In a 96-channel pump, a ball screw moves a drive plate from which the pistons hang by their heads. Wanted is the piece that clamps these heads, and joins the drive plate to the ball nut and the guide rods. 200 a year.

Datum: the pump's axis and the drive plate's upper face.

- Drive plate: 121 x 88 mm, 8 mm thick.
- Piston heads: 6 mm across, 2 mm high, 8 x 12 at 9 mm pitch. A pad of 107 x 71 x 2 mm, its corners rounded to 3 mm, lies on them and must be squeezed by 0.25 mm.
- Two 10 mm guide rods stand upright at x ±45, without play.
- The ball nut's post, 38 mm across and 14 mm high, stands on top; four M4 screws on a 19.8 mm square come down through the nut's 5 mm flange and the post.
- The 10 mm ball screw's end comes down to 7 mm above the datum at full draw.
- Load: 2,500 N down at the post, borne by pins under the drive plate at x ±57.
- Room: 124 x 90 mm; over the rods, 23 mm in height.

The thickness adds up from below. A recess of 3.75 mm holds heads and pad: 2 + 2 - 0.25. Above it, 2.25 mm of floor remains under 12 mm deep seats for the rods. That makes 18 mm, which stays 5 mm inside the height allowed.

Each rod is pressed into a 9.96 mm hole and stands on a shoulder, so both sit at the same height. A 5.5 mm hole through the shoulder lets the air out during pressing.

A middle hole, also 12 mm deep, takes the ball screw's end at full draw, with 1 mm to spare.

With the post taken as a point load, the moment is 1,250 x 57 = 71 N·m. Counting only the metal above the recess, beside the middle hole, the stress is 71,000 / (59.6 x 14.25² / 6) = 35 MPa.

Six countersunk M4 screws, outside the piston field, centre the yoke on the drive plate. It is milled from 6061-T6 and anodised.

CAD program (OpenSCAD, mm):

```openscad
// Yoke. Presses the pad on the pistons' heads; its countersunk screws centre it, and the guide rods stand on shoulders.

$fn = 96;
eps = 0.01;

BALL_NUT_THICK = 5;
BALL_NUT_HOLES = 19.8;
FIELD = [107.6, 71.6, 3];  // width, depth, corner radius
PISTON_HEAD_H = 2;
PAD_T = 2;
PAD_SQUEEZE = 0.25;
PAD_ROOM = PAD_T - PAD_SQUEEZE;
DRIVE_W = 121;
DRIVE_D = 88;
YOKE_T = 18;
YOKE_SINK = 12;
POST_H = 14;
SCREW_WAY = 12;
RODS = pair(45);
ROD_D = 10;
ROD_PRESS = 0.04;
ROD_VENT = 5.5;

// M4 screws
SCREW_D = 4;
PITCH = 0.7;
CLEARANCE = 4.5;
SUNK_HEAD = [8.96, 2.48];  // diameter, height
PUMP_NUT_SCREW_L = 25;

YOKE_SCREWS = grid([-36, 0, 36], pair(39));
PUMP_NUT_SCREWS = grid(pair(BALL_NUT_HOLES / 2), pair(BALL_NUT_HOLES / 2));
PUMP_NUT_SCREW_Z = YOKE_T + POST_H + BALL_NUT_THICK;  // under the heads

function pair(half) = [-half, half];
function grid(xs, ys) = [for (x = xs, y = ys) [x, y]];

// Holes from the top face down to that height
module holes(spots, d, bottom) {
    for (spot = spots)
        translate([spot[0], spot[1], bottom])
            cylinder(d = d, h = YOKE_T - bottom + eps);
}

// Clearance holes, with the countersink that the heads need
module clear(spots) {
    holes(spots, CLEARANCE, -eps);
    slope = (SUNK_HEAD[0] - SCREW_D) / 2 / SUNK_HEAD[1];
    for (spot = spots)
        translate([spot[0], spot[1], YOKE_T - SUNK_HEAD[1]])
            cylinder(r1 = SCREW_D / 2, r2 = SUNK_HEAD[0] / 2 + eps * slope, h = SUNK_HEAD[1] + eps);
}

// Rounded pocket from the bottom face up
module pocket(size, depth) {
    translate([0, 0, -eps])
        linear_extrude(depth + eps)
            offset(r = size[2])
                square([size[0] - 2 * size[2], size[1] - 2 * size[2]], center = true);
}

difference() {
    translate([-DRIVE_W / 2, -DRIVE_D / 2, 0])
        cube([DRIVE_W, DRIVE_D, YOKE_T]);
    pocket(FIELD, PISTON_HEAD_H + PAD_ROOM);
    holes(grid(RODS, [0]), ROD_D - ROD_PRESS, YOKE_T - YOKE_SINK);
    holes(grid(RODS, [0]), ROD_VENT, -eps);
    holes([[0, 0]], SCREW_WAY, YOKE_T - YOKE_SINK);
    clear(YOKE_SCREWS);
    // Tapped holes, 1.5 pitches deeper than the screws reach
    holes(PUMP_NUT_SCREWS, SCREW_D, PUMP_NUT_SCREW_Z - PUMP_NUT_SCREW_L - 1.5 * PITCH);
}
```
